- The strap holds a sensor saddle on the back of a finger's first phalanx, in a rehabilitation glove.
- Fingers: 50 to 70 mm round; 53 mm is the usual size.
- Datum: the skin under the saddle's middle. The saddle's flanks stand 12.6 mm apart there and lean inward by 30 degrees.
- Each flank has a peg 1.7 mm up its slope: stem 2.4 mm, 1.2 mm long under a 4 mm head.
- A tunnel crosses the saddle above the pegs. Its floor is 4.5 mm over the skin, and it is 1.5 mm high and 6.1 mm wide. The loose end is stowed in it.
- The patient pulls the strap tight with the other hand, by 10 N at most.
- The next finger may lie against it. It is worn on sweaty skin and wiped daily.
- We need 200 a year.

Between closed fingers there is room only for something thin and soft, so the strap has no buckle. It is 1 mm silicone sheet, laser-cut, and its holes are the whole fastening.

The holes are 2 mm on 2.4 mm stems, so they grip, and the 4 mm heads keep them on. One hole takes the first peg. A row of nine at 5 mm pitch takes the second: three tighten by up to 15 mm and five let out by 25 mm. From a usual 53 mm that covers at least 38 to 78 mm.

The width is 5.5 mm, which leaves 0.3 mm a side in the tunnel and 1.75 mm of silicone beside each hole. At that section 10 N gives 10 / (3.5 × 1) = 2.9 MPa.

The tail is long enough to carry the spare holes through the tunnel and down the far side of the finger.

CAD program (build123d, mm):

```python
"""Inner strap, drawn as worn. The origin is on the finger's axis, 8.5 below the skin under the saddle; y runs toward the fingertip and z out of the finger's back."""

import math
from collections import namedtuple
from build123d import *

INDEX_BUTTON = -32.5
FLANK_X = 6.3
BROW_R = 1
PEG_UP = 1.7
STRAP_T, STRAP_HOLE, STRAP_END = 1, 2, 2.7  # a hole grips its peg
STRAP_LIFT, KNEE_R, TAIL_X, TAIL_R = 0.05, 4, -6, 9
Lacing = namedtuple("Lacing", "width floor lean pitch spare tight")
INNER = Lacing(5.5, 4.5, 30, 5, 5, 3)  # lets out to 80 round the finger
TIP = Lacing(5, 5.2, 22, 3.5, 7, 2)  # for a fingertip's strap, which is not drawn here
Size = namedtuple("Size", "name ramp hump tunnel film lining shut")
LONG = Size("Long", 29, 25, 13, 28, 32, 14)
Arch = namedtuple("Arch", "out heading skew rise crown fall twist swerve", defaults=(0, 0))
Web = namedtuple("Web", "jaw fall hollow")
Tail = namedtuple("Tail", "droop length")
INNER_TAIL, TIP_TAIL = Tail(75, 5), Tail(20, 10)
Digit = namedtuple("Digit", "name knuckle splay dip roll links radii size button arch root web keeper tails nail")
INDEX = Digit("Index", (-39.5, 94, -15), 18, 2, -17, (46, 23, 21), (8.5, 6.5), LONG, INDEX_BUTTON, Arch(9.5, 17, 0, 90, 7.2, 62), 15, Web(48, 83, 22), 84, (INNER_TAIL, TIP_TAIL), 8)


def polar(radius, angle):
    return Vector(radius, 0).rotate(Axis.Z, angle)


def belt(start, rounds, end):
    """Straights and arcs from start, anticlockwise round each (centre, radius), to end; clockwise where the radius is negative."""
    stops, runs = [(start, 0), *rounds, (end, 0)], []
    for (a, radius_a), (b, radius_b) in zip(stops, stops[1:]):
        out = (b - a).normalized().rotate(Axis.Z, -math.degrees(math.acos((radius_a - radius_b) / (b - a).length)))
        runs.append(Edge.make_line(a + out * radius_a, b + out * radius_b))
    edges = runs[:1]
    for before, run in zip(runs, runs[1:]):
        edges += [Edge.make_tangent_arc(before @ 1, before % 1, run @ 0), run]
    return edges


def wrapped(edges, width, thickness, y=0):
    """A flat strap laid along a line in x and z."""
    path = Plane.XZ.offset(-y) * Wire(edges)
    with BuildPart() as part:
        with BuildSketch(Plane(path @ 0, (0, 1, 0), path % 0)):
            Rectangle(width, thickness)
        sweep(path=path)
    return part.part


Strap = namedtuple("Strap", "line width holes hole_d")


def strap_layout(digit, tip):
    """From the peg on the thumb side round the digit to the other peg, and back through the tunnel."""
    lacing, radius, tail = (INNER, TIP)[tip], digit.radii[tip], digit.tails[tip]
    lift, up, out = STRAP_LIFT + STRAP_T / 2, polar(1, 90 + lacing.lean), polar(1, lacing.lean)
    edge = Vector(FLANK_X, radius)
    start, knee = edge + out * lift + up * (PEG_UP + STRAP_END), edge + out * (lift - KNEE_R)
    brow = edge - out * BROW_R + up * (lacing.floor - BROW_R + out.Y * BROW_R) / up.Y
    curl = Vector(TAIL_X, radius + lacing.floor + lift - TAIL_R)
    rounds = [(Vector(-knee.X, knee.Y), KNEE_R), (Vector(0, 0), radius + STRAP_T / 2), (knee, KNEE_R)]
    line = belt(Vector(-start.X, start.Y), [*rounds, (brow, BROW_R + lift), (curl, TAIL_R)], curl + polar(TAIL_R, 90 + tail.droop) + polar(tail.length, 180 + tail.droop))
    worn, length = sum(run.length for run in line[:2 * len(rounds)]) + PEG_UP, sum(run.length for run in line)
    spare = min(int((length - worn - STRAP_END) / lacing.pitch), lacing.spare)
    return Strap(line, lacing.width, [STRAP_END] + [worn + k * lacing.pitch for k in range(-lacing.tight, spare + 1)], STRAP_HOLE)


layout = strap_layout(INDEX, tip=False)

path = Plane.XZ * Wire(layout.line)
with BuildPart() as part:
    add(wrapped(layout.line, layout.width, STRAP_T))
    for along in layout.holes:
        share = along / path.length
        with Locations(Plane(path @ share, (0, 1, 0), (path % share).cross(Vector(0, 1, 0)))):
            Cylinder(layout.hole_d / 2, 2.4 * STRAP_T, mode=Mode.SUBTRACT)

result = part.part
```
